- The bone of a walking toy's left leg. A crank rocks it 7.9° each way about the hip, and its top end also swings the arm.
- Datum: hip axis and the toy's mid-plane (x = 0). Positions are (back, up) in mm.
- Hip: fixed 4 mm shaft. The case's boss ends at x = 16.85, and a 7 mm clip sits at x = 24.4, pushed on from above.
- Crank: 4.6 mm pin, 2.5 throw about (0, 18), reaching x = 19.6. Its disc ends at x = 16.7.
- Arm: a plate from x = 19.9 to 21.7 with a 3.2 mm slot, driven at 37.5 above the hip.
- Ankle: 2.5 mm pin, 73.7 below the hip, between cheeks 18.6 apart centred on x = 26.
- Leg shells: ribs at x = 16.9; 4.4 mm posts ending at x = 26, at (-1.6, -8.7) and (-2, -52); a 7.2 mm tube right through at (-3.3, -29.7).
- Levelling link: hangs on its own shaft at (-12, 0) and swings with the leg. Its bar runs from x = 26.4 to 30 and bows back to 7 mm ahead of the line from hip to ankle; its 5.6 mm upper eye starts at x = 21.5.
- Body: the lever's top end enters through an opening in the floor, about 13 to 14 above the hip, from x = 14.2 to 22.3 and 8.2 each way fore and aft of the hip.
- A child may pull 30 N at the ankle, sideways or fore and aft. 100,000 a year.

Sideways bending decides the section. A 2.6 mm web with flanges out to x = 25.9 makes a channel. 58.7 mm above the ankle, 30 N × 58.7 mm over about 88 mm³ gives 20 MPa, which ABS bears. Moulding it in one piece avoids joints between ankle, hip and arm.

The crank pin runs in a slot 4.8 mm wide, with 0.4 mm to spare at each end of its travel. The hip bore is 4.12 mm, in a boss 7.3 mm long, which limits the leg's sideways wobble. A sideways pull presses hardest on the bore's edges, which is still to be tested. Above it, the channel is 7.4 mm wide and open, and the clip slides down it.

The ankle eye is 18.2 mm long and fills the gap between the cheeks. Long bores are narrowest where two core pins meet. The lever bows forward at the knee, where a ring surrounds the shells' tube. A socket near the hip takes the upper post. Pockets and two small cores keep thick places from sinking.

The part in FreeCAD (millimetres):

```python
"""Left leg lever, drawn where it stands in the upright toy: x from the mid-plane to the left, y to the back, z up. The hip axis is at y = 5, z = 95."""

import math

import FreeCAD as App
import Part
from FreeCAD import Vector

DRAFT = 1
RIB_DRAFT = 0.6
PLAY = 0.2  # on the diameter of moulded running fits
PIVOT_PLAY = 0.12  # on steel pins that carry gears or keep the toy upright; the core pins of these bores are lapped to size
BOSS_D = 4.4
TUBE_D = 7.2
HIP = (5, 95)
ANKLE = (HIP[0], 22)
CRANK_RISE, THROW = 18, 2.5
CRANK = (HIP[0], HIP[1] + CRANK_RISE)
STRIDE = math.degrees(math.atan(THROW / CRANK_RISE))  # each hip swings this far either way
LEG_LENGTH = (HIP[1] - ANKLE[1]) / math.cos(math.radians(STRIDE))  # the toy stands at the end of a stride
ROCKER_PIN_RISE = 37.5  # on the leg lever, over the hip; it swings the arm 12 degrees either way
LEG_X = 26  # seam of the legs, middle of the shoes
CRANK_PIN_D = 4.6
ROCKER_PIN_D = 3
LEVER_X, BAR = 17, 2.6  # inner face and thickness of its web
HIP_SHAFT_D = 4
HIP_BOSS_D = 8.6
HIP_BOSS_X = 24.3
HIP_WAIST_X = (LEVER_X + HIP_BOSS_X) / 2
CLIP_D = 7
LEVER = [(26, 2.1, 7.9), (30, 1.6, 7.9), (37, 0.8, 7.2), (47, -2.8, 5.8), (54, -5, 4.2), (59, -5.9, 2.9), (71.5, -6.2, 3.7), (78, -5, 5.9), (84, -3.2, 8.1), (90, -1.8, 9.6), (95, -1.4, 10.3), (101, -1.2, 10.3), (106, -0.5, 10.5), (123, -0.3, 10.3)]  # z, front, back
LEVER_DEPTH = [(LEG_X - 0.1, 80), (28, 84), (28, 96), (21.9, 107), (21.9, 117), (LEVER_X + BAR + 0.5, 122)]  # x of its flanges' edges, z
LEVER_POCKETS, KNEE_EYE_D = [(26.3, 42, 2.1), (44, 59.6, 2.1), (71, 82.3, 2.9)], 11.2  # from z, to z, thickness of the flanges
LEVER_CORES, LEVER_CORE_D = [(1.3, 90.2), (7.1, 89.5)], 1.9  # they thin the knot under the hip
GRIPS = [(3, 43), (3.4, 86.3)]  # where the leg's halves clamp the lever
ROCKER_X, ROCKER_T = LEVER_X + BAR + 0.3, 1.8
KNEE = (1.7, 65.3)
CHEEK = (9.3, 11.3)
PIN_D = 2.5


def point(axis, u, v, w):
    """The point w along the axis; u and v are the other two coordinates in their usual order."""
    return Vector(*{"x": (w, u, v), "y": (u, w, v), "z": (u, v, w)}[axis])


def mirrored(half):
    """A symmetric outline from its right half."""
    return [*half, *((-p[0], *p[1:]) for p in reversed(half) if p[0])]


def rect(u0, u1, v0, v1, r=0):
    return [(u0, v0, r), (u1, v0, r), (u1, v1, r), (u0, v1, r)]


def outline(corners, axis, w, grow=0):
    """A closed outline through corners (u, v, radius), moved outward by grow."""
    spots = [Vector(c[0], c[1], 0) for c in corners]
    hand = math.copysign(1, sum(a.cross(b).z for a, b in zip(spots, spots[1:] + spots[:1])))
    runs = []
    for before, here, after, corner in zip(spots[-1:] + spots, spots, spots[1:] + spots[:1], corners):
        a, b = (here - before).normalize(), (after - here).normalize()
        turn = math.atan2(a.cross(b).z, a.dot(b))
        tip = here + Vector(a.y + b.y, -a.x - b.x, 0) * (hand * grow / (1 + a.dot(b)))
        r = max(corner[2] + grow * hand * math.copysign(1, turn), 0.1) if len(corner) > 2 and corner[2] else 0
        back = r * math.tan(abs(turn) / 2)
        runs.append([tip - a * back, tip + (b - a).normalize() * (r * (1 / math.cos(turn / 2) - 1)), tip + b * back] if r else [tip])
    runs = [[point(axis, p.x, p.y, w) for p in run] for run in runs]
    edges = []
    for run, following in zip(runs, runs[1:] + runs[:1]):
        if len(run) > 1:
            edges.append(Part.Arc(*run).toShape())
        edges.append(Part.LineSegment(run[-1], following[0]).toShape())
    return Part.Wire(edges)


def prism(corners, axis, start, end, draft=DRAFT):
    """The outline drawn from start to end along the axis, narrowing by the draft (widening, if that is negative)."""
    foot = outline(corners, axis, start)
    if not draft:
        return Part.Face(foot).extrude(point(axis, 0, 0, end - start))
    return Part.makeLoft([foot, outline(corners, axis, end, -abs(end - start) * math.tan(math.radians(draft)))], True, True)


def turned(profile, at):
    """The profile (radius, x) turned about the line along x through at."""
    points = [Vector(x, at[0], at[1] - r) for r, x in profile]
    return Part.Face(Part.makePolygon(points + points[:1])).revolve(Vector(0, *at), Vector(1, 0, 0), 360)


def post(at, d, start, end, draft=0):
    """A round post or hole, d across at its start, narrowing by the draft."""
    tip = d / 2 - (end - start) * math.tan(math.radians(draft))
    return turned([(0, start), (d / 2, start), (tip, end), (0, end)], at)


def stadium(a, b, r):
    """The outline of a slot or bar with round ends of radius r, from a to b."""
    along = Vector(b[0] - a[0], b[1] - a[1], 0).normalize() * r
    corners = [Vector(*p, 0) + along * way + Vector(-along.y, along.x, 0) * hand for p, way, hand in ((a, -1, -1), (b, 1, -1), (b, 1, 1), (a, -1, 1))]
    return [(p.x, p.y, r - 0.05) for p in corners]


def waisted(at, d, start, waist, end):
    """A long bore, which a pin from each half of the mould forms: d across where they meet."""
    r = lambda x: d / 2 + abs(x - waist) * math.tan(math.radians(RIB_DRAFT))
    return turned([(0, start), (r(start), start), (r(waist), waist), (r(end), end), (0, end)], at)


def ankle_eye(at, parting):
    """The long eye at the foot of a lever or link; it fills the gap between the sole's cheeks."""
    ends = [LEG_X + side * (CHEEK[0] - 0.2) for side in (-1, 1)]
    r = lambda x: 2.85 - abs(x - parting) * math.tan(math.radians(RIB_DRAFT))
    return turned([(0, ends[0]), (r(ends[0]), ends[0]), (r(parting), parting), (r(ends[1]), ends[1]), (0, ends[1])], at)


def ankle_bore(at):
    return waisted(at, PIN_D + PIVOT_PLAY, LEG_X - CHEEK[0], LEG_X, LEG_X + CHEEK[0])


def shaft_bore(at, d, mouth, floor):
    """A bore with a lead-in, for an end of the hip or link shaft."""
    r = (d + PIVOT_PLAY) / 2
    return turned([(0, mouth), (r + 0.5, mouth), (r, mouth + 0.5), (r, floor), (0, floor)], at)


def lever_sides(low, high, inset=0):
    """The lever's outline between two heights, with both edges moved inward by inset."""
    cut = lambda z: next([p + (q - p) * (z - a[0]) / (b[0] - a[0]) for p, q in zip(a, b)] for a, b in zip(LEVER, LEVER[1:]) if z <= b[0])
    rows = [cut(low), *(row for row in LEVER if low < row[0] < high), cut(high)]
    return [*((front + inset, z) for z, front, _ in rows), *((back - inset, z) for z, _, back in rows[::-1])]


def make_left_leg_lever():
    (y, z), web, deepest = HIP, LEVER_X + BAR, max(LEVER_DEPTH)[0]
    top, foot, way = (y, z + ROCKER_PIN_RISE), (y, z - LEG_LENGTH), CLIP_D / 2 + 0.2
    sides = [(y + 2.2, foot[1]), (y - 2.2, foot[1]), *lever_sides(LEVER[0][0], LEVER[-1][0])]
    side_view = prism([(web, 0), (LEVER_DEPTH[0][0], 0), *LEVER_DEPTH, (web, LEVER_DEPTH[-1][1] + 0.1)], "y", -10, 15, 0)
    pockets = [*(lever_sides(*pocket) for pocket in LEVER_POCKETS), rect(y - way, y + way, z - way, 130, 3)]

    head = [(y + u, v, *r) for u, v, *r in mirrored([(5.3, LEVER[-1][0]), (2.4, top[1] + 2.4, 2)])]
    lever = prism(sides, "x", LEVER_X, web, 0).fuse(prism(head, "x", LEVER_X, web, 0)).removeSplitter()

    flanges = prism(sides, "x", web, deepest + 1, RIB_DRAFT).common(side_view)
    for pocket in pockets:
        flanges = flanges.cut(prism(pocket, "x", web, deepest + 1, -RIB_DRAFT))
    lever = lever.fuse(flanges).removeSplitter()

    lever = lever.multiFuse([
        post(HIP, HIP_BOSS_D, web, HIP_BOSS_X, RIB_DRAFT),
        post(KNEE, KNEE_EYE_D, LEVER_X, LEVER_DEPTH[0][0], DRAFT),
        post(top, ROCKER_PIN_D, LEVER_X, ROCKER_X + ROCKER_T),
    ]).removeSplitter()
    lever = lever.fuse(ankle_eye(foot, LEVER_X + BAR / 2)).removeSplitter()

    holes = [
        prism(stadium((y, CRANK[1] - THROW - 0.3), (y, CRANK[1] + THROW + 0.3), (CRANK_PIN_D + PLAY) / 2), "x", LEVER_X, web, 0),
        shaft_bore(HIP, HIP_SHAFT_D, LEVER_X, HIP_WAIST_X),
        waisted(HIP, HIP_SHAFT_D + PIVOT_PLAY, LEVER_X, HIP_WAIST_X, HIP_BOSS_X),
        ankle_bore(foot),
        waisted(KNEE, TUBE_D + 0.3, LEVER_X, LEVER_X + BAR / 2, LEG_X),
        # socket for the outer half's post
        post(GRIPS[1], BOSS_D + 0.15, LEG_X - 0.1, deepest, -5),
        post(GRIPS[1], 3.2, web, LEG_X, -RIB_DRAFT),
        *(post(at, LEVER_CORE_D, web, deepest, -RIB_DRAFT) for at in LEVER_CORES),
    ]
    return lever.cut(holes).removeSplitter()


result = make_left_leg_lever()
Part.show(result)
```
